The left nose pad of a pair of 24 g metal-framed glasses needs a support that can be set to the wearer's nose.

- Datum: the middle of the weld spot on the flat back of the rim, beside the nose.
- The lens edge starts about 1 mm to the temple side of the datum and stands 0.7 mm proud of the rim's back. Keep clear of it. On the nose side, the rim's own edge is only about 0.25 mm from the datum.
- Measured square to the rim's back, the pad's pocket is centred 6.5 mm behind the datum, 4.5 mm below it and 1.8 mm to its temple side. The pad's long axis runs down and slightly outward, and its face looks at the nose, turned some 29° to the rear.
- The pocket is a round-ended slot, 8 x 4.8 mm and 0.8 mm thick, in soft rubber. Its mouth, at the top, is 3.8 mm wide. The pad must pull off for washing.
- An optician adjusts it with pliers, and it must then stay put.
- It carries half the glasses' weight, in sweat.

Adjustment settles the material: soft 304 stainless wire, which bends under pliers without springing back far and resists sweat. The load is only about 0.12 N, so strength isn't the issue. At 1 mm the wire is thick enough to weld by its end, and its side stays about 0.5 mm from the lens. On the nose side it overhangs the rim's edge by about 0.25 mm, which leaves some 80% of its end on the metal. That is enough for this load but not for the pliers: bending the wire takes about 40 N·mm, against under 1 N·mm in wear, and across the edge the weld has only some two thirds of the wire's strength, so it can give first. The weld spot must move 0.25 mm to the temple side, which puts the whole end on the metal and still leaves about 0.25 mm to the lens. The arm itself stays as it is.

From the weld the wire runs back, turns up and folds over into a gooseneck with 1.5 mm bends. That puts more wire between rim and pad than a straight arm would, so there is length to adjust.

The far end is bent into an oblong loop, 4.8 mm wide outside, which fills the pocket. The loop is wider than the 3.8 mm mouth, and the wire is 0.2 mm thicker than the pocket, so the rubber grips it but still peels off. The loop is closed by bending alone, with no flattening. The arm is tumbled to take off sharp edges before it is welded.

The part in OpenSCAD (millimetres):

```openscad
// Left pad arm. The wire starts at the weld spot: x runs back, square to the rim, y up and z to the temple side.

$fn = 96;

WIRE_D = 1;
NECK_R = 1.5;
SHOULDER_TURN = 76;
// Each bend: [straight, twist, radius, angle]
NECK_COURSE = [
    [0.6, -22, NECK_R, 86],
    [1.8, 0, NECK_R, -167],
    [4.2, 28, WIRE_D, -SHOULDER_TURN]
];
LOOP_R = 1.9;
LOOP_L = 3.2;
SHUT_TURN = 51;  // the loop is bent shut from the round wire and not coined flat
LOOP_COURSE = [
    [0, 0, NECK_R, SHOULDER_TURN],
    [LOOP_L, 0, LOOP_R, 180],
    [LOOP_L, 0, NECK_R, SHUT_TURN],
    [0, 0, WIRE_D, -SHUT_TURN]
];

function shift(x, y) = [
    [1, 0, 0, x],
    [0, 1, 0, y],
    [0, 0, 1, 0],
    [0, 0, 0, 1]
];

function turn_x(a) = [
    [1, 0, 0, 0],
    [0, cos(a), -sin(a), 0],
    [0, sin(a), cos(a), 0],
    [0, 0, 0, 1]
];

function turn_z(a) = [
    [cos(a), -sin(a), 0, 0],
    [sin(a), cos(a), 0, 0],
    [0, 0, 1, 0],
    [0, 0, 0, 1]
];

// A point in the cross-section of the wire at a place.
function position(place, y, z) =
    let (p = place * [0, y, z, 1])
    [p[0], p[1], p[2]];

// The places along a course that starts along the x of a place.
// The roll is taken back out of each place, so that the facets run straight along the wire.
function walk(place, course, i = 0, roll = 0) =
    i == len(course) ? [] :
    let (
        straight = course[i][0],
        twist = course[i][1],
        radius = course[i][2],
        angle = course[i][3],
        start = place * shift(straight, 0) * turn_x(twist),
        side = angle > 0 ? radius : -radius,
        steps = ceil(abs(angle) * $fn / 360),
        arc = [
            for (k = [0 : steps])
                start * shift(0, side) * turn_z(angle * k / steps) * shift(0, -side)
        ]
    )
    concat(
        [for (k = [(straight > 0 ? 0 : 1) : steps]) arc[k] * turn_x(-roll - twist)],
        walk(arc[steps], course, i + 1, roll + twist)
    );

ARM_LINE = concat([shift(0, 0)], walk(shift(0, 0), concat(NECK_COURSE, LOOP_COURSE)));

// Round wire of diameter d along a line of places.
module wire(line, d) {
    n = $fn;
    last = len(line) - 1;
    points = [
        for (place = line, k = [0 : n - 1])
            position(place, d / 2 * cos(360 * k / n), d / 2 * sin(360 * k / n))
    ];
    sides = [
        for (i = [0 : last - 1], k = [0 : n - 1])
            let (next = (k + 1) % n)
            [i * n + k, (i + 1) * n + k, (i + 1) * n + next, i * n + next]
    ];
    ends = [
        [for (k = [0 : n - 1]) k],
        [for (k = [n - 1 : -1 : 0]) last * n + k]
    ];
    polyhedron(points = points, faces = concat(sides, ends), convexity = 8);
}

module left_pad_arm() {
    wire(ARM_LINE, WIRE_D);
}

left_pad_arm();
```
